- Carries a film camera from one side, on the tilt axis of a crane's head.
- Datum: the tilt axis, at the face of the drive's output disc; x along the axis toward the camera, z up.
- Disc: 140 mm across, with a 28 mm pilot, 5 mm long and hollow for cables. Eight M4 screws on a 45 mm circle go in from the camera's side, the first at 22.5 degrees.
- Camera platform: its underside is at z −138. M6 screws come down at x 221 and 321, y ±16.
- The space above the platform, from x 100 on, belongs to the camera.
- Payload 25 kg, centred at x 266. It tilts 45 degrees each way, at up to 90 degrees/s.
- Any flexing shows in the picture. 4 a year.

The payload hangs 266 mm from the disc: 245 × 0.266 = 65 N m at the root. Flexing matters here, not strength, and a joint at the corner would add play. So the arm is one piece, milled from 6061 plate on both sides, with the seat on the tilt axis bored afterwards.

It is an L, 60 mm wide. The upright goes down beside the camera, and the foot runs under the platform to x 356. Depth follows the moment: the foot is deepest near the corner and tapers to 18 mm at its end; the upright thins toward the top.

The arm is left solid, without pockets. With the camera level, the upright works at under 10 MPa.

Tilted 45 degrees, the payload also pulls sideways with 245 × sin 45° = 173 N, and twists the upright with 173 × 0.246 = 43 N m. A 52 mm deep pocket from one side, with an 8 mm web and a rim around it, would save about 1 kg, but make the upright an open channel, with a torsion constant of about 32,000 mm⁴ against 750,000 for a solid 60 × 40 mm section. Reckoned with ends free to warp, 63 mm of pocket in the upright alone would turn the camera by 43,000 × 63 / (26,000 × 32,000) = 0.0033 rad, or 0.19 degrees; solid, they give under 0.01. That is worth the extra metal: the arm weighs 2.9 kg.

The 28 mm bore goes right through, so cables pass along the axis. The M4 screws sit in deep counterbores with 11 mm of metal under their heads. Outer edges are rounded to 8 mm for hands and cables.

The model, in build123d:

```python
"""Inner arm. Tapers toward both ends, and is solid, because a pocket would let it twist when tilted. The tilt axis is x."""

import math
from build123d import *

PITCH = {3: 0.5, 4: 0.7, 5: 0.8, 6: 1, 8: 1.25, 10: 1.5}
CORE = {3: 2.5, 4: 3.3, 5: 4.2, 6: 5, 8: 6.8, 10: 8.5}
CLEAR = {3: 3.4, 4: 4.5, 5: 5.5, 6: 6.6, 8: 9, 10: 11}
SPOTFACE = {4: 8, 5: 10, 6: 11, 8: 15, 10: 18}
UNIT_T = 60
RING_BOLTS = (45, 83)
ARM_REACH = 304
TILT_X = UNIT_T / 2 - ARM_REACH
DISC, DISC_PILOT = (140, 8), 28
CRADLE_X, CRADLE_W, CRADLE_R, CRADLE_DROP, CRADLE_SEAT = TILT_X + DISC[1], 60, 8, 138, 11
CRADLE = [(0, 55, 9), (0, -105, 12), (82, -190, 12), (356, -156, 8.5), (356, -CRADLE_DROP, 8.5), (100, -CRADLE_DROP, 12), (44, -82, 12), (19, 55, 9)]
PLATFORM_X = 5
PLATFORM_SCREWS = (100, 32)
UP = (0, 0, 1)
RIGHT = (1, 0, 0)
LEFT = (-1, 0, 0)
BELOW = (Align.CENTER, Align.CENTER, Align.MAX)
SIDES = (-1, 1)


def facing(at, normal, x=None):
    return Plane(at, x_dir=x, z_dir=normal).location


def grid(dx, dy, x=0, y=0):
    return [(x + i * dx / 2, y + j * dy / 2) for i in SIDES for j in SIDES]


def polar(r, angle):
    return r * math.cos(math.radians(angle)), r * math.sin(math.radians(angle))


def bolt_circle(d, count, first=0):
    return [polar(d / 2, first + 360 * k / count) for k in range(count)]


def level(points, z, normal=UP):
    """Places on a level face."""
    return [facing((x, y, z), normal, RIGHT) for x, y in points]


def outline(*corners):
    """A face through corners (x, y) or (x, y, radius)."""
    points, edges, ends = [Vector(c[:2]) for c in corners], [], []
    for k, (corner, p) in enumerate(zip(corners, points)):
        a, b = (points[k - 1] - p).normalized(), (points[(k + 1) % len(points)] - p).normalized()
        r, half = (*corner, 0)[2], math.acos(a.dot(b)) / 2
        ends.append((p + a * (r / math.tan(half)), p + (a + b).normalized() * (r / math.sin(half) - r), p + b * (r / math.tan(half)), r))
    for (_, _, last, _), (first, middle, after, r) in zip(ends[-1:] + ends, ends):
        edges += [Edge.make_line(last, first)] * ((last - first).length > 1e-6) + ([Edge.make_three_point_arc(first, middle, after)] if r else [])
    face = Face(Wire(edges))
    return face if face.normal_at().Z > 0 else -face


def bore(d, depth, lead_in=0):
    Cylinder(d / 2, depth, align=BELOW, mode=Mode.SUBTRACT)
    if lead_in:
        Cone(d / 2, d / 2 + lead_in, lead_in, align=BELOW, mode=Mode.SUBTRACT)


def tapped(m, depth):
    """A blind thread, drilled three pitches deeper."""
    bore(m, depth)
    bore(CORE[m], depth + 3 * PITCH[m])


def counterbored(m, through, sink):
    bore(CLEAR[m], through)
    bore(SPOTFACE[m], sink)


INNER_BOLTS = bolt_circle(RING_BOLTS[0], 8, 22.5)
PLATFORM_HOLES = grid(*PLATFORM_SCREWS, PLATFORM_X, 0)

with BuildPart() as arm:
    with BuildSketch(Plane.XZ):
        add(outline(*CRADLE))
    extrude(amount=CRADLE_W / 2, both=True)
    fillet([edge for face in arm.faces().filter_by(Axis.Y) for edge in face.edges()], CRADLE_R)
    with Locations(facing((0, 0, 0), LEFT, UP)):
        bore(DISC_PILOT, 40)
    with Locations(*[facing((40, y, z), RIGHT) for z, y in INNER_BOLTS]):
        counterbored(4, 40, 40 - CRADLE_SEAT)
    with Locations(*level([(x - CRADLE_X, y) for x, y in PLATFORM_HOLES], -CRADLE_DROP)):
        tapped(6, 12)

result = arm.part
```
